A welding-wire spool turns on a plastic hub, and the hub needs a level, fixed axle. It is held in a 12.5 mm hole in an upright 6 mm steel plate, by an M12 nut and washer behind. Measured from the plate's front face, the hub's 20 mm bore runs from 9 to 85 mm. A 3 mm thick brake washer presses on the hub's end at 85 mm and must slide but not turn. Behind it come an 18 mm long spring, a 2.5 mm washer and a self-locking M12 nut, 14.4 mm long, that sets the drag. The hub's cap leaves a room 26 mm wide that ends at 127 mm. The spool loads the hub with 200 N, 68.5 mm from the plate. Dust is everywhere. Yearly quantity is 400.

Everything sits in a row on one axis, so this is a turned part with steps that get smaller outwards. I use C45 bar, zinc plated.

A 30 mm collar, 9 mm thick, is drawn against the plate by the M12 end. It spaces the hub, and 4 kN of clamping keeps it shut. The journal is 19.8 mm, which leaves 0.2 mm in the hub's bore. At its root, 200 N × 59.5 mm on 762 mm³ gives 16 MPa.

From 83 to 91 mm the axle steps down to 18 mm, with a flat 7 mm from the centre. The brake washer slides there and can't turn, so the nut isn't wound on or off by the hub. The step begins 2 mm before the hub's end, so until 2 mm has worn away, the washer presses on the hub alone.

The outer M12 thread ends at 124 mm. That is past the nut and 3 mm short of the cap.

The part in CadQuery (millimetres):

```python
"""Spool axle."""

import cadquery as cq

AXLE_D = 20
HUB_Z = (9, 121)
BRAKE_Z = 85
AXLE_END = 124
STUB_D, STUB_FLAT, STUB_Z = 18, 7, (BRAKE_Z - 2, BRAKE_Z + 6)  # its flat keeps the brake washer, and so spring and nut, from turning with the hub
AXLE_PROFILE = [(0, -22), (5, -22), (6, -21), (6, 0), (15, 0), (15, HUB_Z[0]), (AXLE_D / 2 - 0.1, HUB_Z[0]), (AXLE_D / 2 - 0.1, STUB_Z[0] - 1), (STUB_D / 2, STUB_Z[0]), (STUB_D / 2, STUB_Z[1] - 0.5),
                (STUB_D / 2 - 0.5, STUB_Z[1]), (6, STUB_Z[1]), (6, AXLE_END - 1), (5, AXLE_END), (0, AXLE_END)]

axle = cq.Workplane("XZ").polyline(AXLE_PROFILE).close().revolve(360, (0, 0), (0, 1))
flat = cq.Workplane("XY", origin=(STUB_FLAT, 0, STUB_Z[0])).box(
    AXLE_D - STUB_FLAT, 2 * AXLE_D, STUB_Z[1] - STUB_Z[0], centered=(False, True, False)
)

result = axle.cut(flat)
```
